When a gantry robot's lift overruns upward, two urethane buffers on its foot must meet something solid on the carriage. The buffers are 50 mm across and 60 mm tall and stand 100 mm either side of the mast's centre line, directly below the lower edge of a carriage plate that is only 24 mm thick and runs from 115 mm on one side of that line to 163 mm on the other; M10 threads can be put in that edge. The two together may press with 40 kN, shock included. Two carriages a machine make 24 a year.

A 24 mm edge would cut into a 50 mm buffer, so the edge needs a wider face. A bar of 260 x 56 x 25 mm covers both buffers, which span 250 x 50 mm, with a few millimetres to spare all round.

It is cut by laser from S355 plate and drilled; nothing on it needs milling. The plate edge backs the middle of each buffer, so the load goes straight up into the carriage. Only 16 mm of bar overhangs on each side.

The two M10 screws merely hold it up, because every blow presses it home. They sit 40 mm from the centre line. Their heads can stay proud, since they hang in the gap between the buffers, each 27 mm from the nearer one.

The part in build123d (millimetres):

```python
"""Striker bar."""

from collections import namedtuple
from build123d import *

Plate = namedtuple("Plate", "x y t")


def grid(pitch_x, pitch_y, count_x=2, count_y=2, centre=(0, 0)):
    return [(centre[0] + (i - (count_x - 1) / 2) * pitch_x, centre[1] + (j - (count_y - 1) / 2) * pitch_y) for i in range(count_x) for j in range(count_y)]


CLEAR = {5: 5.5, 6: 6.6, 8: 9, 10: 11, 12: 13.5, 16: 17.5, 20: 22, 24: 26}
STRIKER, STRIKER_SCREWS = Plate(260, 56, 25), grid(80, 0, 2, 1)  # under the carriage plate's lower edge, a little wider than the buffers that meet it


def blank(plate, corner=5):
    """A plate's outline, on its underside; plates lie about their middle plane."""
    with BuildSketch(Plane.XY.offset(-plate.t / 2)) as outline:
        RectangleRounded(plate.x, plate.y, corner)
    return outline.sketch


def holes(d, points, depth=None):
    with Locations(*points):
        Hole(d / 2, depth)


with BuildPart() as part:
    extrude(blank(STRIKER), STRIKER.t)
    holes(CLEAR[10], STRIKER_SCREWS)

result = part.part
```
